- Stands still inside an open, turning drum, and keeps grass from winding round the hub and its seal.
- Needed: 50 a year, two per tractor.
- Datum: the axle's axis.
- It sits on a reducer flange of 215 mm diameter, under its eight M12 screws on a 190 mm circle with 24 mm washers. The reducer's case, 165 mm, passes through it.
- The drum is pulled off over it; the drum's inner ring has a 410 mm bore. Inside the drum, stud ends circle at a radius of 218 mm.
- With the drum off, battery modules slide out above it. Their underside is 155 mm above the axis.
- Loads: pressure of packed grass, and the screws' clamping force.
- Wet, with soil.

The guard should close as much of the drum as it can and still let the drum come off. A 400 mm disc leaves 5 mm all round in the 410 mm ring, and 18 mm to the circling studs.

Its top is cut flat 150 mm above the axis. A full disc would reach 200 mm and block the battery modules, which now pass 5 mm over it.

Grass presses lightly, so a flat 2 mm sheet of 5052-H32 is enough; it is laser-cut and needs no bend. The 168 mm centre hole clears the reducer's case by 1.5 mm.

The reducer's own screws hold it, through eight 13.5 mm holes, so it needs no fixings of its own. That puts soft sheet into a loaded joint. The 24 mm washers spread each screw's force over about 310 mm², and the clamped faces stay free of paint, which would creep and loosen the screws.

The model, in FreeCAD:

```python
"""Grass guard. z is the axle's axis, outward from the reducer's flange; x points up."""

import math

import FreeCAD as App
import Part
from FreeCAD import Vector

CLEAR = {3: 3.4, 4: 4.5, 5: 5.5, 6: 6.6, 8: 9, 10: 11, 12: 13.5, 14: 15.5}  # clearance holes
REDUCER_PCD = 190
GUARD_D, GUARD_TOP = 400, 150  # the battery modules pass over its flat top
GUARD_T = 2


def polar(r, angle):
    return r * math.cos(math.radians(angle)), r * math.sin(math.radians(angle))


def ring_of(pcd, count, start=0):
    return [polar(pcd / 2, start + 360 * k / count) for k in range(count)]


REDUCER_SPOTS = ring_of(REDUCER_PCD, 8, 22.5)

guard = Part.makeCylinder(GUARD_D / 2, GUARD_T)
guard = guard.cut(Part.makeBox(GUARD_D, GUARD_D, GUARD_T, Vector(GUARD_TOP, -GUARD_D / 2, 0)))
guard = guard.cut(Part.makeCylinder(168 / 2, GUARD_T))
for x, y in REDUCER_SPOTS:
    guard = guard.cut(Part.makeCylinder(CLEAR[12] / 2, GUARD_T, Vector(x, y, 0)))

result = guard
Part.show(result)
```
